- Close the right side and right rear corner of the electronics box on an RF plasma cleaner that hangs from an electron microscope.
- Datum: box centre plane x = 0, outer rear face y = 0 (forward positive), underside z = 0. The box is 85 mm high, its front face at y = 123.
- Left neighbour: a DC01 steel angle, 1.21 mm thick, forms the rest of the rear wall and ends at x = 30. Together the two make one rigid cover with an even outside, which slides off rearward.
- Inside neighbours: powder-coated flanges with outer faces at x = 40, along z = 0 to 13 and 72 to 85, and up the front corner from y = 110. They hold M3 nuts at y = 16 and 105, z = 7 and 78. Rear flanges face y = 1.5.
- Outer limit: x = 53.
- A knock of 85 N may land anywhere on the side.
- Live RF parts lie behind it: no finger access, and earth contact through the screws.
- Indoors, 5 to 35 °C; 300 a year.

The neighbouring angle is 1.21 mm DC01, so this piece is the same sheet. The two can then be butt-welded and dressed flush before powder coating. At 300 a year, laser cutting and one fold need no tool of their own.

The wall is 121 mm deep and 85 high. It overlaps the front corner flange by 11 mm, which closes that corner to fingers. An 11.5 mm return meets the angle at x = 30, so the weld lies on flat sheet, 9.5 mm from the bend, where it can be dressed.

The inner face stands 0.29 mm off the flanges. Two coats of 0.07 mm leave 0.15 mm for sliding.

The flanges leave 59 mm unsupported. For 85 N at mid-span, on a strip as wide as the span, bending is 85 × 59 / 4 = 1,250 N mm, over 14.4 mm³, or 87 MPa. That is below the steel's yield.

Four 3.6 mm holes give M3 screws 0.3 mm of play all round for folding and welding errors. Their seats are masked from the powder, so the screws earth the wall.

CAD program (CadQuery, mm):

```python
"""Cover side. The origin is the brief's, but y points rearward here: the wall runs from y = -121 to 0."""

import cadquery as cq

AXIS_Z = 45  # source axis over the box's floor
BOX_END_Y = 214
BOX_W, BOX_H = 83, AXIS_Z + 40
SHEET_T = 1.21
COVER_Y, COVER_BEND_R = 93, 0.8
COVER_SEAM_X = 30  # the cover is too deep a U for the brake: two angles, butt-welded and dressed
SIDE_SCREW_IN, COVER_HOLE = 7, 3.6
SIDE_SCREWS = [(y, z) for y in (109, 198) for z in (BOX_H - SIDE_SCREW_IN, SIDE_SCREW_IN)]

way = 1

side = way * BOX_W / 2
inner = side - way * SHEET_T
front = COVER_Y - BOX_END_Y

wall = (
    cq.Workplane("XY")
    .polyline([
        (side, front),
        (side, 0),
        (COVER_SEAM_X, 0),
        (COVER_SEAM_X, -SHEET_T),
        (inner, -SHEET_T),
        (inner, front),
    ])
    .close()
    .extrude(BOX_H)
    .edges(cq.selectors.NearestToPointSelector((inner, -SHEET_T, BOX_H / 2)))
    .fillet(COVER_BEND_R)
    .edges(cq.selectors.NearestToPointSelector((side, 0, BOX_H / 2)))
    .fillet(COVER_BEND_R + SHEET_T)
)

holes = (
    cq.Workplane("YZ")
    .pushPoints([(y - BOX_END_Y, z) for y, z in SIDE_SCREWS])
    .circle(COVER_HOLE / 2)
    .extrude(way * BOX_W)
)

result = wall.cut(holes)
```
